- Joins the foot of a cab's front pillar to the floor, so that the whole cab can be lifted off. One left and one right: 200 a year.
- Datum: the pillar's centre; sizes run inboard and to the rear.
- Pillar: 50 x 50 steel tube, 3 wall, welded on.
- Floor: flat steel with M10 threads 50 inboard, one 5 ahead of the datum and one 45 behind.
- A side panel stands 58 outboard.
- Load: 3 kN up or down on rough ground.
- Wet boots and road salt.

One flat plate does for both sides if it can be turned over, so it has no bends and no countersinks. It is laser-cut from 8 mm S235, 105 x 91 with 8 mm corners.

Both screws sit inboard, where a socket reaches them from inside the cab. Their centres are 25 from the tube's face, which leaves room for the weld and an M10 head. Outboard the plate passes the tube by 10 for the weld and stays 23 clear of the side panel. In front it passes the tube by only 1, which seats no fillet: the tube is welded on its other three sides, and the front joint gets seam sealer before the foot is painted with the cab.

An upward pull of 3 kN on that 25 mm lever bends the plate by 75 N m. The tube's face holds only 50 of the plate's 91, and the front screw, which lies opposite it, takes most of the pull. On 50 x 6 mm that would be 250 MPa, and S235 yields at 235. So the plate is 8 mm thick, which gives 141 MPa. The pillar's designer is asked to make the tube 2 shorter at its foot than for a 6 mm plate, so that the cab keeps its height.

Holes of 11 leave an M10 screw only 0.5 each way, and a welded cab can be out by 2 or more between its left and right feet. So both feet are screwed to a jig with the floor's hole pattern while they are welded to the pillars.

The part in FreeCAD (millimetres):

```python
"""Cab foot. The origin is the pillar's centre, at half the plate's thickness; x points outboard, so inboard sizes are negative, and y to the rear."""

import FreeCAD as App
import Part
from FreeCAD import Vector

CLEAR = {3: 3.4, 4: 4.5, 5: 5.5, 6: 6.6, 8: 9, 10: 11, 12: 13.5, 14: 15.5, 16: 17.5}  # clearance holes; a hole at the nominal size is tapped
FOOT_T = 8  # at 6 the cab's upward pull would bend it for good
FOOT_SCREWS = [(-50, -5), (-50, 45)]


def block(x0, x1, y0, y1, z0, z1, r=0):
    """A box between two corners, with its upright edges rounded."""
    box = Part.makeBox(x1 - x0, y1 - y0, z1 - z0, Vector(x0, y0, z0))
    if r:
        box = box.makeFillet(r, [e for e in box.Edges if e.BoundBox.ZLength > (z1 - z0) / 2])
    return box


def make_cab_foot():
    foot = block(-70, 35, -26, 65, -FOOT_T / 2, FOOT_T / 2, 8)
    for x, y in FOOT_SCREWS:
        foot = foot.cut(Part.makeCylinder(CLEAR[10] / 2, 2 * FOOT_T, Vector(x, y, -FOOT_T)))
    return foot


result = make_cab_foot()
Part.show(result)
```
